A robot joint's gear turns this plate, which drives the next link. Count from the gear's output face, away from the gear. The gear offers an 80 mm pilot bore and 16 M5 threads on a 50 mm radius. The link's socket, 137 mm in bore, has its floor, a ring of 103 mm bore, at 10.5 mm, 24 radial M4 screws 5.6 mm above the floor, and a 3 mm pin that stands 3 mm out of it at radius 64 mm, midway between two screws. A 65 × 7 mm bearing lies from 3 mm inside the gear to 4 mm outside, pushed inward by a 1.5 mm high spring of 250 N. A 26 mm tube is pressed through the centre. Grease must stay in, and 581 N m must pass in an emergency. 3,000 a year.

Torque comes in at 50 mm radius and leaves at 68.5 mm, so a solid disc 10.5 mm thick joins the two circles directly. At 581 N m each of the sixteen M5 screws carries 726 N. Their heads are sunk, as the socket's floor lies against them. I turn the plate from 7075-T6 for the sake of the 24 radial threads in its rim.

A boss 3 mm high centres it in the gear and lengthens the bearing's pocket. The pocket is 8.5 mm deep, bearing plus spring, and leaves a 5 mm floor. It has 0.01 mm of play on the radius, so that the spring can move the bearing. Five millimetres is short for pressing in a tube, so a hub on the outside extends the bore to 8 mm. An O-ring groove at 42 mm radius, inside the screws, keeps the grease from their holes.

The model, in CadQuery:

```python
"""Large output plate. The gear's output face lies at z = -84.3, and +z points into the gear, so the brief's distances run toward -z."""

import math
import cadquery as cq

PITCH = {4: 0.7}
CLEAR = {5: 5.5}
COUNTERBORE = {5: 9.5}
SINK = 0.2
SLIP = 0.02
LEAD_IN = 0.5
DOWEL_D, DOWEL_L = 3, 6
BEARING_FIT = 0.005  # on the radius: press of a journal, play of a seat; a floating seat has twice as much
SPIGOT_PLAY = 0.04  # on the radius; a coupling ring's radial screws pull its thin collar down on the spigot
BAND_T = 1.5
SEAM_GAP = 0.5
BEARING_SPRING_H = 1.5
BOSS_L = 3
CORD_GROOVE = (1.5, 0.8)

tube = 12.5
neck, out = 74, 104.8
flange, band = 10, 11
spigot = 68.5
radial, radial_l, radial_n, radial_z, key_r = 4, 12, 24, 5.6, 64
screw, teeth = 5, 40.5
out_r, out_n = 50, 16
bearing = 32.5

collar = neck - BAND_T
foot = flange - out
face = foot + band - SEAM_GAP
front_z = face - 4


def polar(r, angle):
    return r * math.cos(math.radians(angle)), r * math.sin(math.radians(angle))


def broken(corners):
    """An outline in which each corner (r, z, c) is chamfered by c."""
    points = []
    for before, here, after in zip(corners[-1:] + corners, corners, corners[1:] + corners[:1]):
        for other in (before, after) if len(here) == 3 else ():
            share = here[2] / math.dist(here[:2], other[:2])
            points.append((here[0] + (other[0] - here[0]) * share, here[1] + (other[1] - here[1]) * share))
        if len(here) == 2:
            points.append(here)
    return points


def tap_drill_depth(d, depth):
    return depth + 2 * PITCH[d]


def plate_section():
    """Spigot, pilot for the gear, floating seat of the front bearing with its spring, and a hub for the cable tube."""
    bore, low, floor = tube + 0.5, foot - BOSS_L, front_z - BEARING_SPRING_H
    hub, pilot, high, seat = tube + 5, teeth - 0.5 - SLIP, face + BOSS_L, bearing + 2 * BEARING_FIT
    return [(bore, low, 0.3), (hub, low, LEAD_IN), (hub, foot), (spigot - SPIGOT_PLAY, foot, LEAD_IN), (spigot - SPIGOT_PLAY, face, 0.3), (pilot, face),
            (pilot, high, LEAD_IN), (seat, high, LEAD_IN), (seat, floor), (bore, floor, 0.3)]


plate = cq.Workplane("XZ").polyline(broken(plate_section())).close().revolve(360, (0, 0, 0), (0, 1, 0))

# Cord groove around the pilot
cord_r = teeth + 1.5
cord_w, cord_depth = CORD_GROOVE
plate = (
    plate.copyWorkplane(cq.Workplane("XY", origin=(0, 0, face)))
    .circle(cord_r + cord_w / 2)
    .circle(cord_r - cord_w / 2)
    .cutBlind(-cord_depth)
)

# Counterbored holes for the gear's output screws
underside = cq.Workplane("XY", origin=(0, 0, foot))
plate = (
    plate.copyWorkplane(underside)
    .polarArray(out_r, 180 / out_n, 360, out_n)
    .circle(CLEAR[screw] / 2)
    .cutBlind(face - foot)
    .copyWorkplane(underside)
    .polarArray(out_r, 180 / out_n, 360, out_n)
    .circle(COUNTERBORE[screw] / 2)
    .cutBlind(screw + SINK)
)

# Radial threads in the spigot
radial_thread = round(radial_l - (collar - spigot) + 1.5 * PITCH[radial], 1)
thread = (
    cq.Workplane("YZ")
    .circle(radial / 2)
    .extrude(-radial_thread)
    .union(cq.Workplane("YZ").circle((radial - PITCH[radial]) / 2).extrude(-tap_drill_depth(radial, radial_thread)))
    .val()
)
threads = (
    cq.Workplane("XY", origin=(0, 0, foot + radial_z))
    .polarArray(spigot, 0, 360, radial_n)
    .eachpoint(lambda place: thread.moved(place), True)
)
plate = plate.cut(threads)

# The dowel that clocks a spigot in its coupling ring, midway between two radial screws
plate = (
    plate.copyWorkplane(underside)
    .pushPoints([polar(key_r, 180 / radial_n)])
    .circle((DOWEL_D + SLIP) / 2)
    .cutBlind(DOWEL_L / 2 + 1)
)

result = plate
```
